The rear panel of this TV cabinet is also the beam that carries its middle. Two uprights hang on it and bring up to 240 N each. Datum: the floor of the lower groove, at mid-width.

It sits in grooves 3.6 mm wide. The upper groove's floor is 350 mm up, and the side grooves' floors are 1,076 mm apart. The panel must rest on the lower floor.

Pilots for 3.5 mm countersunk screws wait in the uprights at x = ±186.5, at heights 78.5, 142.5, 206.5 and 270.5 mm, and in a shelf at x = -100, 0 and 100, height 174.5 mm.

The shelf, 15 mm thick and centred at 175 mm, splits the middle bay. A plug 50 mm across must leave each half. A wall screw with a 7.4 mm head, at x = 0 and 273.5 mm up, must be reachable from the front. Buyers may fit the panel upside down. Make 5,000 a year.

Depth gives this beam its stiffness, so a thin sheet is enough: 3 mm MDF, 1,075 x 349 mm, sawn, routed and lacquered. That leaves 1 mm of room in height and in width.

Two 58 mm holes at mid-width, 80 mm above and below the panel's middle, let the plugs out. The upper one also frames the wall screw, which lies 19 mm above its centre. Through the holes the section keeps I = 8.3 million mm⁴. With 240 N at each upright, 351 mm from the panel's end, the stress there is 240 × 351 × 174.5 / 8.3 million = 1.8 MPa.

The screw holes and cable holes are symmetric about the panel's own middle, 174.5 mm from either long edge. Turned upside down, it still meets every pilot when it stands on the lower groove's floor. The 11 screw holes are 4 mm, countersunk from behind, which gives the screws 0.25 mm of play all round.

The model, in OpenSCAD:

```openscad
// Back. The origin is the panel's middle, 174.5 mm above the lower groove's floor; +Z is up, +Y to the rear.

$fn = 96;

WIDTH = 1100;
T = 15;
INNER_H = 340;
BAY = 358;  // open bay between the dividers
REVEAL = 2;  // top and bottom stand proud of the uprights
CABLE_D = 58;
CABLE_PITCH = 160;
BACK_T = 3;
LAP = 4.5;
BACK_SCREWS_X = [-100, 0, 100];  // into the rear edges of shelf and dividers
BACK_SCREWS_Z = [-96, -32, 32, 96];
SMALL_SCREW_D = 3.5;
BACK_BORE_D = 4;
BACK_COUNTERSINK_D = 2 * SMALL_SCREW_D;
SIDE_X = (WIDTH - T) / 2 - REVEAL;
DIVIDER_X = (BAY + T) / 2;
BACK_W = 2 * SIDE_X - T + 2 * LAP;
BACK_H = INNER_H + 2 * LAP;
eps = 0.01;

// [z, x] on the rear face
BACK_HOLES = concat(
    [for (x = BACK_SCREWS_X) [0, x]],
    [for (x = [-DIVIDER_X, DIVIDER_X], z = BACK_SCREWS_Z) [z, x]]
);

// 90 degree countersink at z = 0, bore towards +z
module countersunk_hole() {
    translate([0, 0, -eps])
        cylinder(d = BACK_BORE_D, h = BACK_T + 2 * eps);
    translate([0, 0, -eps])
        cylinder(r1 = BACK_COUNTERSINK_D / 2 + eps, r2 = 0, h = BACK_COUNTERSINK_D / 2 + eps);
}

module back() {
    difference() {
        rotate([90, 0, 0])
            linear_extrude(BACK_T, center = true)
                difference() {
                    square([BACK_W, BACK_H], center = true);
                    for (z = [-CABLE_PITCH / 2, CABLE_PITCH / 2])
                        translate([0, z])
                            circle(d = CABLE_D);
                }
        for (p = BACK_HOLES)
            translate([p[1], BACK_T / 2, p[0]])
                rotate([90, 0, 0])
                    countersunk_hole();
    }
}

back();
```
